This shaft carries the motor's rotor in a robot's elbow and drives the gear at 3,030 rpm with 0.45 Nm. Measured from its gear end, it takes a lip seal for a 16 mm shaft up to 2.5 mm, a wave generator of 16 mm bore from 3.5 to 8.5, a lip seal for 17 mm from 21 to 24, and 17 × 5 mm ball bearings starting at 24.5 and 54. A magnet ring of 20 mm bore is bonded on from 34.5 to 48.5, and a brake hub of 16 mm bore is pressed on from 62.7 to the end. A slowly turning tube of 12.83 mm passes through the middle. The front bearing goes on from the gear end. Grease lies at that end; 2,000 shafts are needed a year.

The tube through the middle sets the bore: 13.5 mm leaves 0.33 mm all round. The wall under the wave generator is then only 1.3 mm, but 0.45 Nm gives about 1 MPa of shear there, so running surfaces matter more than strength. Seal lips rub at π × 0.017 × 50.5 = 2.7 m/s. I turn the shaft in 42CrMo4, harden it under the seals and grind the seats.

The diameters step up from both ends toward the magnets, so every part slides on from its own side. A 21.5 mm collar stops the magnet ring, whose 19.94 mm seat leaves a gap for glue. Shoulders of 19 mm stop the bearings.

The front bearing has to pass the second seal's track. That track is 16.92 mm, so the 17 mm bore clears it and doesn't score it. The seats for wave generator and hub are 16.03 mm, a press fit. The shaft is 69.7 mm long.

The model, in CadQuery:

```python
"""Medium rotor shaft. Its gear end lies at z = -52, and z rises toward the brake hub."""

import cadquery as cq

EDGE = 0.3  # broken edges
PRESS = 0.03  # interference, on the shaft
BOND = 0.06  # gap for glue, on the diameter
GAP = 0.5  # between a housing and what it turns
WEB = 6.5
COLLAR = 3
SPLINE_PILOT = 2
BRIM = 2
GUIDE_W = 4
TRACK_RELIEF = 0.08  # off the shaft seal's track, so that the front bearing passes over it; within the h11 of DIN 3760
PLATE_T = 4
PLATE_PILOT = 1.5
HUB_SLEEVE = 10
HUB_FLANGE = 1.5
CODE_T, READ_GAP, READ_HEAD = 2.5, 0.6, (3, 6, 2.2)
STANDOFF = 20

# Medium size of joint
end = 50
spline_w, roller_w = 6, 12
shaft_d, bearing_w, seal_w = 17, 5, 3
stack, winding, shaft_bore = 14, 4.5, 13.5

stub_d, magnet_bore = shaft_d - 1, shaft_d + 3
track_d = stub_d - 0.1

# Heights run along its axis from the side port's centre toward the lid.
mouth = -end
seam = mouth - GAP
spline = seam + COLLAR - SPLINE_PILOT
tip = spline - seal_w + GAP
roller = spline + spline_w
brim = roller + GAP + roller_w
web = brim + BRIM
floor = web + WEB
front = floor - bearing_w
stator = floor + GAP + winding
rear = stator + stack + winding + 1
plate = rear + PLATE_PILOT
deck = plate + PLATE_T
board = deck + STANDOFF
code = board - READ_HEAD[2] - READ_GAP - CODE_T
clutch = code - HUB_FLANGE
guide = code - GUIDE_W

# Diameter and upper end of each step
track, z0 = track_d, spline + GAP  # inner seal
stub, z1 = stub_d + PRESS, roller  # wave generator
lip, z2 = shaft_d - TRACK_RELIEF, front - GAP  # shaft seal
journal, z3 = shaft_d + 0.01, floor  # front bearing
shoulder, z4 = shaft_d + 2, stator - 2
collar, z5 = magnet_bore + 1.5, stator
magnets, z6 = magnet_bore - BOND, stator + stack
z7 = rear  # shoulder
z8 = clutch - HUB_SLEEVE  # rear bearing
z9 = guide - GAP  # brake hub

# Half section about Z. Corners are (diameter, z)
corners = [
    (shaft_bore, tip),
    (track - 2 * EDGE, tip), (track, tip + EDGE), (track, z0),
    (stub, z0 + GAP), (stub, z1),
    (lip, z1 + 1), (lip, z2),
    (journal, z2 + GAP), (journal, z3),
    (shoulder, z3), (shoulder, z4),
    (collar, z4), (collar, z5),
    (magnets, z5), (magnets, z6),
    (shoulder, z6 + 1), (shoulder, z7),
    (journal, z7), (journal, z8 - 1),
    (stub, z8), (stub, z9 - EDGE), (stub - 2 * EDGE, z9),
    (shaft_bore, z9),
]

result = (
    cq.Workplane("XZ")
    .polyline([(d / 2, z) for d, z in corners])
    .close()
    .revolve(360, (0, 0, 0), (0, 1, 0))
)
```
